In a wafer lift, a stepper motor stands on a plate with its shaft pointing down and drives a belt under that plate. This pad goes between motor and plate.
- Motor: size 23, flange 56.4 mm square, four 5.1 mm holes on a 47.14 mm square. Its pilot is 38.1 mm across and 1.6 mm high, its shaft 21 mm long.
- Plate: 9.5 mm thick, with M4 threads on the same square and only a 24 mm hole on the motor's axis.
- Belt: its middle runs 5 mm below the plate, and the shaft must reach it. The other pulley has no flanges, so the shaft must stand square to the plate.
- To tighten the belt, the motor needs 1 mm of travel along it and none across.
- Belt pull: 0.5 N m / 7.64 mm = 65 N.
- Cleanroom air; 300 a year, no dies.

The motor's pilot is wider than the hole in the plate, so it needs a seat of its own, and that seat can also guide the motor while the belt is tightened. The pad's opening is 38.2 mm wide and 39.2 mm long. The pilot has 0.05 mm on each side across the belt and 1 mm more along it. The motor's 5.1 mm holes allow the same movement round M4 screws, while the pad can shift by no more than 0.25 mm either way.

At 6.5 mm thick, pad and plate take up 16 mm of the shaft. The remaining 5 mm ends level with the middle of the belt. A thicker pad would leave the shaft short.

I mill it from 6061-T6 plate in two set-ups, so that both faces are flat and parallel. A leaning shaft would make the belt creep off the pulley that has no flanges. The outline is 66 × 56.4 mm, with four 4.5 mm holes for the screws.

The part in OpenSCAD (millimetres):

```openscad
// Motor pad.

$fn = 96;

SIDES = [-1, 1];
CLEAR_M4 = 4.5;
MOTOR_S = 56.4;
MOTOR_HOLES = 47.14;
MOTOR_PILOT = 38.1;
MOTOR_PAD_W = 66;
MOTOR_PAD_T = 6.5;
BELT_TAKE_UP = 1;
MOTOR_SCREWS = [for (s = SIDES, t = SIDES) [s * MOTOR_HOLES / 2, t * MOTOR_HOLES / 2]];

// Slot along y, with its length taken between the end centres
module slot(length, width) {
    hull()
        for (s = SIDES)
            translate([0, s * length / 2])
                circle(d = width);
}

linear_extrude(height = MOTOR_PAD_T)
    difference() {
        square([MOTOR_PAD_W, MOTOR_S], center = true);
        slot(BELT_TAKE_UP, MOTOR_PILOT + 0.1);  // NEMA 23 pilot
        for (p = MOTOR_SCREWS)
            translate(p)
                circle(d = CLEAR_M4);
    }
```
